The first belt stage of a robot's roll drive slows a motor by 3.75:1. This part is its large wheel.

- Driving pulley: 16 teeth, 3GT, with flanges; belt 9 mm wide.
- Shaft: 12 mm, with a 4 x 4 x 10 mm parallel key that has round ends and stands 7.5 mm from the axis at its top.
- Place along the shaft: 11 mm between a 16 mm collar below and a 16 mm spacer above, which clamp it.
- It is pushed on from the top, with the key already in the shaft.
- Room: a motor's flat side stands 32 mm from the axis, and the shaft may shift 2 mm toward it. The belt wraps this side.
- Peak torque 3.6 N m, reversing; 500 a year.

Sixteen teeth and 3.75:1 give 60 teeth, 56.5 mm over the tips. With the belt's back on it the radius is 29.5 mm, so the wheel just passes the motor's side when the shaft is shifted fully toward it. Flanges would not fit there, and the driving pulley's flanges guide the belt anyway.

The toothing fills the full 11 mm between collar and spacer, 1 mm more than the belt on each side. The wheel stays a plain disc.

The bore is 12 mm with a lead-in at the bottom, where it first meets the shaft. The keyway reaches 7.8 mm from the axis and clears the key's top by 0.3 mm. At 3.6 N m the key presses with 600 N on 6 x 1.5 mm, its straight length and its height above the shaft, or 67 MPa, which 6061 bears.

Toothed bar is turned to width and bored, and the keyway is broached.

CAD program (FreeCAD, mm):

```python
"""Counter pulley."""

import math
import FreeCAD as App
import Part
from FreeCAD import Vector

LEAD_IN = 0.5
BELT_PITCH = 3
CORD_HEIGHT = 0.38
GROOVE_DEPTH, GROOVE_ROOT_R, GROOVE_FLANK_R, GROOVE_OFFSET, GROOVE_TIP_R = 1.14, 0.85, 1.52, 0.61, 0.25
ROLL_TEETH_1 = (16, 60)
UPPER_W = 11
COUNTER_D = 12
COUNTER_KEY = (4, 4, 10)
COUNTER_KEYWAY = 7.8

Z = Vector(0, 0, 1)


def seat(body, d, depth, lead=LEAD_IN):
    """A bored seat that opens at z = 0 with a lead-in."""
    body = body.cut(Part.makeCylinder(d / 2, depth))
    return body.cut(Part.makeCone(d / 2 + lead, d / 2, lead))


def pulley_d(teeth):
    """Over the tips, which lie under the belt's cords."""
    return round(teeth * BELT_PITCH / math.pi - 2 * CORD_HEIGHT, 2)


def radius_arc(start, end, radius):
    """The short arc between two points; it bulges to the left for a positive radius."""
    chord = end - start
    sagitta = abs(radius) - math.sqrt(radius**2 - (chord.Length / 2)**2)
    left = Vector(-chord.y, chord.x, 0).normalize()
    middle = (start + end) * 0.5 + left * math.copysign(sagitta, radius)
    return Part.Arc(start, middle, end).toShape()


def mirrored(point):
    return Vector(point.x, -point.y, 0)


def toothed_outline(teeth):
    """Round 3GT grooves: a root arc between two flank arcs, and rounded tips."""
    tip = pulley_d(teeth) / 2
    root, flank = Vector(tip - GROOVE_DEPTH + GROOVE_ROOT_R, 0, 0), Vector(tip, -GROOVE_OFFSET, 0)
    apart, radius = GROOVE_FLANK_R + GROOVE_TIP_R, tip - GROOVE_TIP_R
    turn = math.acos((flank.Length**2 + radius**2 - apart**2) / (2 * flank.Length * radius))
    angle = math.atan2(flank.y, flank.x) + turn
    blend = Vector(radius * math.cos(angle), radius * math.sin(angle), 0)
    joint = root + (root - flank).normalize() * GROOVE_ROOT_R
    mouth = flank + (blend - flank).normalize() * GROOVE_FLANK_R
    crest = blend * (tip / radius)
    next_crest = App.Rotation(Z, 360 / teeth).multVec(mirrored(crest))
    pitch = [
        radius_arc(mirrored(crest), mirrored(mouth), -GROOVE_TIP_R),
        radius_arc(mirrored(mouth), mirrored(joint), GROOVE_FLANK_R),
        Part.Arc(mirrored(joint), Vector(tip - GROOVE_DEPTH, 0, 0), joint).toShape(),
        radius_arc(joint, mouth, GROOVE_FLANK_R),
        radius_arc(mouth, crest, -GROOVE_TIP_R),
        radius_arc(crest, next_crest, -tip),
    ]
    edges = [edge.rotated(Vector(0, 0, 0), Z, i * 360 / teeth) for i in range(teeth) for edge in pitch]
    return Part.Face(Part.Wire(edges))


def toothed(teeth, width):
    return toothed_outline(teeth).extrude(Vector(0, 0, width))


def keyway(body, key, reach, z0, z1):
    return body.cut(Part.makeBox(reach, key[1], z1 - z0, Vector(0, -key[1] / 2, z0)))


pulley = toothed(ROLL_TEETH_1[1], UPPER_W)
pulley = seat(pulley, COUNTER_D, UPPER_W)
pulley = keyway(pulley, COUNTER_KEY, COUNTER_KEYWAY, 0, UPPER_W)

result = pulley
Part.show(result)
```
